A round lamp column has a flat panel at front and rear, between two rounded side shells.

- Datum: column axis; z = 0 at the lamp opening's lower edge. Distances are forward from the axis.
- Lamp opening: 127 × 530 mm. A metal rim, 152 × 558 mm, is later taped over it and should hide the fixings.
- Mounting flanges at 121 mm, with M3 nuts at x = ±45, z = −10 and 540.
- Person sensor at z = 575: M20 neck, 29 mm bezel.
- The shells' edges have an inner radius of 164. Seen from the side they rise at 127 mm, and below z = −20 sweep outward on a 42 mm radius. The panel must close the space behind them.
- A top cover starts at z = 603.
- UV-C light, daily wiping; 2,400 a year.
- The flanges stand on an aluminium frame; the covers must take 40 K of warming.

The shells' edges swing out at the foot, so a flat panel would leave a hole there. I let the panel follow them: flat at 124 mm from the axis, then sweeping forward on a 54 mm radius until it meets the shells' inner cylinder. Vacuum forming gives that curve in one piece. It is ABS V0 with a 3 mm wall, routed, drilled and painted against UV-C.

The panel is 212 mm wide and fits inside the 164 mm radius with 0.5 mm to spare. It stops just under the top cover.

The lamp window is 1 mm wider and 1 mm higher than the opening, so the metal edge, not ABS, borders the light. Two countersunk M3 holes above it and two countersunk slots below it sit where the rim covers the screws' heads. A 20.5 mm hole takes the sensor. Front and rear share one mould.

Over 40 K the ABS grows about 1.5 mm more than the aluminium between the upper and lower screws (550 mm × 0.000067 per K × 40 K). Four round countersunk holes would leave it no room, and the panel would bow. The lower two are therefore slots, 2 mm longer upward, with patch-locked screws left just snug; the panel then grows down behind the shells, not up into the top cover.

Cut only straight from the front, the foot's 3 mm wall would run out to nothing over its last 9 mm in the middle, a 16° edge that chips. So the foot is routed twice: upright, 163.5 mm from the axis, which trims the face, and from the front along a line up to 3 mm lower, which trims the back square behind it. The wall stays at least 2.7 mm thick right up to the face's edge, and no corner is sharper than about 90°.

CAD program (build123d, mm):

```python
"""Fascia. Front and rear alike.

Drawn as the front one: forward is -y. The lamp opening's lower edge, the brief's z = 0, is at z = 545 here.
"""

import math
from build123d import *

WALL = 3
SEAM = 0.6
COLUMN_R = 172
LIP_R = 164
FASCIA_Y = 124
SWEEP_Z, SWEEP_R = 531, 54
ARCH_Z = 1148
LINER_R = LIP_R - 0.5
BAY_W, BAY_LOW, BAY_TOP, BAY_R = 127, 545, 1075, 5
FASCIA_SCREWS = [(x, z) for z in (BAY_LOW - 10, BAY_TOP + 10) for x in (-45, 45)]  # under the rim
FASCIA_SLOT = 2  # the lower holes are longer upward: the ABS grows 1.5 mm (40 K) past the frame
DOME_HOLE = 20.5
DOME_Z = 1120
CLEAR = {3: 3.4, 4: 4.5, 5: 5.5, 6: 6.6}
SUNK = 2.24  # head of ISO 10642, in diameters
X = Vector(1, 0, 0)
Y = Vector(0, 1, 0)


def polar(r, degrees):
    return r * math.cos(math.radians(degrees)), r * math.sin(math.radians(degrees))


def facing(at, way):
    """A place whose z points along way."""
    return Plane(at, z_dir=way).location


def sunk(size, depth):
    """A countersunk clearance hole under each place."""
    CounterSinkHole(CLEAR[size] / 2, SUNK * size / 2, depth, counter_sink_angle=90)


FASCIA_HALF = math.floor(math.sqrt(LINER_R**2 - FASCIA_Y**2) + 0.1)
FASCIA_TOP = ARCH_Z - SEAM / 2


def fascia_foot():
    """Points (x, z) of the foot's back edge, from the middle out: square behind the line where the sweep meets the inside of the shells."""
    ys = [math.sqrt(LINER_R**2 - x * x) for x in (0, 52, 84, 101)]
    return [(math.sqrt(LINER_R**2 - y * y), SWEEP_Z - (1 + WALL / SWEEP_R) * math.sqrt(SWEEP_R**2 - (FASCIA_Y + SWEEP_R - y) ** 2)) for y in ys] + [(FASCIA_HALF, SWEEP_Z)]


def fascia_outline():
    foot = fascia_foot()
    with BuildSketch() as outline:
        with BuildLine():
            arc = TangentArc(foot[0], foot[1], tangent=X)
            for point in foot[2:-1]:
                arc = TangentArc(arc @ 1, point, tangent=arc % 1)
            arc = TangentArc(arc @ 1, foot[-1], tangent=arc % 1)
            Polyline(foot[-1], (FASCIA_HALF, FASCIA_TOP), (0, FASCIA_TOP), foot[0])
        make_face()
        mirror(about=Plane.YZ)
    return outline.sketch


def fascia_body(inset, half_width):
    """All that lies behind the fascia's face."""
    r, y, back = SWEEP_R + inset, -FASCIA_Y + inset, 16 - FASCIA_Y + inset
    lip = Vector(-FASCIA_Y - SWEEP_R, SWEEP_Z) + Vector(polar(r, -80))
    with BuildPart() as body:
        with BuildSketch(Plane.YZ):
            with BuildLine():
                RadiusArc((y, SWEEP_Z), lip, r)
                Polyline(lip, (lip.X, lip.Y - 12 + inset / 2), (back, lip.Y - 16), (back, ARCH_Z + 14 + inset), (y, ARCH_Z + 12 + inset), (y, SWEEP_Z))
            make_face()
        extrude(amount=half_width, both=True)
    return body.part


def fascia_windows():
    with BuildSketch(Plane.XZ) as windows:
        with Locations((0, (BAY_LOW + BAY_TOP) / 2)):
            RectangleRounded(BAY_W + 1, BAY_TOP - BAY_LOW + 1, BAY_R + 0.5)
        with Locations((0, DOME_Z)):
            Circle(DOME_HOLE / 2)
    return windows.sketch


with BuildPart() as fascia:
    add(fascia_body(0, FASCIA_HALF + 10))
    add(fascia_body(WALL, FASCIA_HALF + 20), mode=Mode.SUBTRACT)
    extrude(Plane.XZ * fascia_outline(), COLUMN_R + 10, dir=-Y, mode=Mode.INTERSECT)
    Cylinder(LINER_R, 2 * ARCH_Z, mode=Mode.INTERSECT)  # trims the foot's face upright, so that its edge is blunt
    extrude(fascia_windows(), COLUMN_R, dir=-Y, mode=Mode.SUBTRACT)
    with Locations(*[facing((x, -FASCIA_Y, z), -Y) for x, z in FASCIA_SCREWS[2:]]):
        sunk(3, 2 * WALL)
    for d, taper in ((CLEAR[3], 0), (SUNK * 3, 45)):  # the lower slots, then their countersinks
        with BuildSketch(Plane.XZ.offset(FASCIA_Y)):
            with Locations(*[(x, z + FASCIA_SLOT / 2) for x, z in FASCIA_SCREWS[:2]]):
                SlotCenterToCenter(FASCIA_SLOT, d, rotation=90)
        extrude(amount=-WALL, taper=taper, mode=Mode.SUBTRACT)

result = fascia.part
```
